This part closes the lever end of a 660 V three-pole switch's insulating housing. It carries the rotor and houses the detent. 30,000 a year.

Positions count from the rotor axis (front, up) and inward from the steel end plate's inner face.
- End plate: 2 mm thick, 82.5 mm high, front edge at 18.5 mm, runs back to the panel.
- Rotor: 27 mm journal from 10.75 to 17.45 mm, then a 32 mm hub with 35.4 mm flanges; 0.45 mm end float.
- Terminals: flat faces at 32 mm, pressed by this part.
- Blades: centred at 33.5 mm, 8.8 mm wide overall, sweeping 28.7 mm radius.
- Tie rods: 5.5 mm tubes at (10.5, 36.5) and (-10.5, -36.5).
- Arc chutes (optional): one at the top front and one at the bottom back of each pole, in stepped seats 36.4 mm wide, centred at 33.5 mm.
- Cam: 10 mm thick, 16 mm radius; two lugs to 18.5 mm, flanks leaning 30°, turn 90° downward from 49° above front and stop here under 23 N m.
- Detents: two opposed 14.6 mm square followers, centred at 7.5 mm, tilted 4° (top backward); their springs push 422 N at 41.4 mm radius.

The part is insulator, bearing and end stop in one, and it sits beside warm copper under constant clamping. I choose BMC, compression moulded along the rotor axis.

Everything for the detent opens toward the end plate: the cam room, 10.3 mm deep, and two guides 15.1 mm wide at the mouth. The plate then closes them, and the mould needs no slides. The guides end at 41.6 mm radius, so the housing's top and bottom walls take the springs.

At 23 N m each lug presses with about 820 N. The stop faces lean with the lugs' flanks and have a 1 mm root radius, which leads the force into solid material. They allow 91° of swing.

The journal runs in a 27.3 mm bore. Beyond a web the bore opens to 36 mm for the hub and flanges. Windows at front and back clear the blades with a 29.5 mm radius. The face toward the terminals is flat, without pockets. Draft is 0.6° on the outside and 1° in the bores, and two 8 mm holes core the thick corners.

The part in CadQuery (millimetres):

```python
"""Drive end section.

From the rotor axis x looks to the front and y up. z runs inward from the mould's parting,
which lies 15 mm inward from the inner face of the end plate (the bracket).
"""

from math import acos, cos, degrees, radians, sin, sqrt, tan
import cadquery as cq

POLE_PITCH = 40
TRAVEL = 90
DRAFT, BORE_DRAFT, PLAY, SLIDE_PLAY = 0.6, 1, 0.15, 0.25
TERMINAL_T = 3
BODY_L, BODY_D, BODY_H, BODY_CORNER = 147, 42, 90, 4
BORE_D, BARREL_R = 36, 20.5
WINDOW_W, WINDOW_H, WINDOW_CORNER, SWEEP_R = 11.4, 48, 1, 29.5
SEAT_W, SEAT_FROM, SEAT_FLOOR = 36.4, 10.5, 17.5  # stepped seat for an arc chute
VENT_W, VENT_FLOOR, BRIDGE_FROM, BRIDGE_BACK, BRIDGE_CORNER = 26, 15, 30, -3, 4
RELIEF_W, RELIEF_TO = 16, 2
HOLLOW_BACK, HOLLOW_TOP, HOLLOW_CORNER, WEB = -12, 32.5, 1.5, 4
ROD_Y = 10.5
ROD_Z = 36.5
RODS = ((ROD_Y, ROD_Z), (-ROD_Y, -ROD_Z))
TUNNEL_D = 5.7
CAP_L = 15
CAP_AT = BODY_L / 2 - CAP_L
CORING_AT, CORING_D = (13, 26), 8  # hollows of the end sections
JOURNAL_D = 27
LOBE_AT = 9
LOBE_R = 7
CAM_T = 10
LUG_R = 18.5
OVERTRAVEL = 1
CAM_ROOM = 0.3
LUG_TIP, LUG_FLANK, STOP_ROOT = 1.5, 30, 1  # the flanks lean, so that they press into solid housing
ROLLER_D = 8
FOLLOWER_W = 14.6
FOLLOWER_SEAT = 3.2
COIL_FITTED = 22.9
DETENT_TILT = 4  # the springs lean away from the tie rods
ROLLER_AT = LOBE_AT / sqrt(2) + sqrt((LOBE_R + ROLLER_D / 2) ** 2 - LOBE_AT ** 2 / 2)
COIL_AT = ROLLER_AT + FOLLOWER_SEAT
CAM_DEPTH = CAM_T + 2 * PLAY
BRACKET_T = 2
BRACKET_W = 82.5
BRACKET_FRONT = 18.5
BRACKET_CORNER = 2.5
PANEL = 58


def drafted(outline, z0, z1, edge=0):
    """A sketch's prism that narrows from z0 to z1, where its edge may be rounded."""
    prism = cq.Workplane("XY").placeSketch(outline).extrude(abs(z1 - z0), taper=DRAFT)
    if edge:
        prism = prism.faces(">Z").edges().fillet(edge)
    if z1 < z0:
        prism = prism.mirror("XY")
    return prism.translate((0, 0, z0))


def cored_hole(d, length, draft=BORE_DRAFT, at=(0, 0, 0)):
    """The core of a hole that widens from the mould's parting at z = 0."""
    return cq.Solid.makeCone(d / 2, d / 2 + length * tan(radians(draft)), length, cq.Vector(*at))


def rounded(x0, x1, y0, y1, corner):
    """A rectangle between two corners, with rounded corners."""
    return (
        cq.Sketch()
        .push([((x0 + x1) / 2, (y0 + y1) / 2)])
        .rect(x1 - x0, y1 - y0)
        .reset()
        .vertices()
        .fillet(corner)
        .reset()
    )


def polar(r, angle):
    return r * cos(radians(angle)), r * sin(radians(angle))


def cam_outline():
    """The room in which the cam and its two opposite lugs swing."""
    lobes, lugs = LOBE_AT + LOBE_R + CAM_ROOM, LUG_R + CAM_ROOM
    swing = TRAVEL + OVERTRAVEL
    # distance of a flank's line from the axis
    reach = lugs * sin(radians(LUG_FLANK)) + LUG_TIP / 2 * cos(radians(LUG_FLANK))
    foot, tip = [swing / 2 + 90 - LUG_FLANK - degrees(acos(reach / r)) for r in (lobes, lugs)]
    outline = cq.Workplane("XY").moveTo(*polar(lobes, DETENT_TILT - foot))
    for turn in (DETENT_TILT, DETENT_TILT + 180):
        outline = (
            outline.lineTo(*polar(lugs, turn - tip))
            .threePointArc(polar(lugs, turn), polar(lugs, turn + tip))
            .lineTo(*polar(lobes, turn + foot))
            .threePointArc(polar(lobes, turn + 90), polar(lobes, turn + 180 - foot))
        )
    wire = outline.close().val()
    corners = [v for v in wire.Vertices() if v.Center().Length > LUG_R]
    return cq.Sketch().face(wire.fillet2D(STOP_ROOT, corners))


def body_outline():
    return rounded(-BODY_D / 2, BODY_D / 2, -BODY_H / 2, BODY_H / 2, BODY_CORNER)


def half_chamber():
    """Half a pole, from the mould's parting at z = 0 up to the joint."""
    pole = CAP_AT - POLE_PITCH
    joint = pole - TERMINAL_T / 2
    window = cq.Sketch().rect(2 * BODY_D, WINDOW_H).circle(SWEEP_R).clean()
    seat = (
        cq.Sketch()
        .push([(SEAT_FLOOR + BODY_D / 2, SEAT_FROM + BODY_H / 2)])
        .rect(BODY_D, BODY_H)
        .reset()
        .circle(BARREL_R, mode="s")
    )
    vent = (
        cq.Sketch()
        .polygon([
            (BRIDGE_BACK, SEAT_FROM), (BODY_D, SEAT_FROM), (BODY_D, BODY_H), (VENT_FLOOR, BODY_H),
            (VENT_FLOOR, BRIDGE_FROM), (BRIDGE_BACK - WEB, BRIDGE_FROM), (BRIDGE_BACK - WEB, WINDOW_H / 2),
            (BRIDGE_BACK, SEAT_FROM),
        ])
        .vertices(cq.selectors.NearestToPointSelector((VENT_FLOOR, BRIDGE_FROM, 0)))
        .fillet(BRIDGE_CORNER)
        .reset()
        .circle(BARREL_R, mode="s")
    )
    hollow = rounded(HOLLOW_BACK, BRIDGE_BACK, WINDOW_H / 2, HOLLOW_TOP, HOLLOW_CORNER)
    relief = rounded(HOLLOW_BACK, RELIEF_TO, WINDOW_H / 2, HOLLOW_TOP, HOLLOW_CORNER)

    half = drafted(body_outline(), 0, joint)
    half = half.cut(drafted(window, joint, pole - WINDOW_W / 2, edge=WINDOW_CORNER))
    for outline, width in ((seat, SEAT_W), (vent, VENT_W), (relief, RELIEF_W), (hollow, 2 * pole - WEB)):
        core = drafted(outline, joint, pole - width / 2)
        half = half.cut(core).cut(core.rotate((0, 0, 0), (0, 0, 1), 180))
    for x, y in RODS:
        half = half.cut(cored_hole(TUNNEL_D, joint, DRAFT, (x, y, 0)))
    half = half.cut(cored_hole(BORE_D, joint, at=(0, 0, WEB / 2)))
    return half.cut(cored_hole(JOURNAL_D + 2 * PLAY, joint))


def end_cap():
    """The outer part of an end section: rotor bearing, a lip round the bracket, and room for the detent on either side."""
    front = BRACKET_FRONT + SLIDE_PLAY
    seat_w = BRACKET_W + 2 * SLIDE_PLAY
    bracket_seat = rounded(front - PANEL, front, -seat_w / 2, seat_w / 2, BRACKET_CORNER)
    cam_room = cam_outline()  # its flanks stop the cam's lugs
    guides = cq.Sketch().rect(
        FOLLOWER_W + 2 * SLIDE_PLAY, 2 * (COIL_AT + COIL_FITTED) + SLIDE_PLAY, angle=DETENT_TILT
    )
    corings = cq.Sketch().push([CORING_AT, (-CORING_AT[0], -CORING_AT[1])]).circle(CORING_D / 2).reset()

    cap = (
        drafted(body_outline(), 0, CAP_L + BRACKET_T)
        .cut(drafted(bracket_seat, CAP_L + BRACKET_T, CAP_L))
        .cut(drafted(cam_room, CAP_L, CAP_L - CAM_DEPTH))
        .cut(drafted(guides, CAP_L + BRACKET_T, 0))
        .cut(drafted(corings, CAP_L, WEB / 2))
        .cut(cored_hole(JOURNAL_D + 2 * PLAY, CAP_L))
    )
    for x, y in RODS:
        cap = cap.cut(cored_hole(TUNNEL_D, CAP_L, DRAFT, (x, y, 0)))
    return cap


left = end_cap()
right = half_chamber()

result = left.mirror("XY").union(right)
```
